Fitters reach the motor plugs in a robot's forearm through an opening of 100 × 64 mm in its top, and this lid closes it. Round the opening is a milled bed of 125.5 × 75.5 mm with 6 mm corners, 2 mm below the forearm's top, with M4 threads at ±56 mm lengthwise and ±31 mm across from its middle. Someone may lean on the lid with 200 N; it rides on a fast-moving arm where every gram counts, and we need 1,200 a year.

The lid should lie flush, so it is a flat 2 mm sheet, laser-cut with its four 4.5 mm holes and painted. No bending or machining is needed.

I choose 5052 aluminium because the lid travels with the arm. At 124 × 74 × 2 mm it weighs about 50 g, where steel would weigh 144 g.

Taken as a strip across the 64 mm opening, 200 N in the middle gives 3.2 N m. On a section 100 mm wide and 2 mm thick that is 48 MPa, about a quarter of this sheet's yield.

The outline leaves 0.75 mm all round in the bed, for paint and the play of the holes, and the 5.5 mm corners follow the bed's. Low button-head screws hold it.

CAD program (CadQuery, mm):

```python
"""Forearm top plate."""

import cadquery as cq

LEFT, RIGHT = 1, -1
SIDES = (LEFT, RIGHT)


def mirrored(*points):
    """Each point, and its twin on the other side of the first coordinate's zero."""
    return [(side * a, b) for a, b in points for side in SIDES]


CLEARANCE = {3: 3.4, 4: 4.5, 5: 5.5, 6: 6.6, 8: 9}
PANEL_SHEET = 2
TOP_PLATE = (124, 74)
TOP_PLATE_SCREWS = mirrored((56, 31), (56, -31))


def make_forearm_top_plate():
    return (
        cq.Workplane("XY")
        .rect(*TOP_PLATE)
        .extrude(PANEL_SHEET)
        .edges("|Z")
        .fillet(5.5)
        .faces(">Z")
        .workplane(origin=(0, 0, PANEL_SHEET))
        .pushPoints(TOP_PLATE_SCREWS)
        .hole(CLEARANCE[4])
    )


result = make_forearm_top_plate()
```
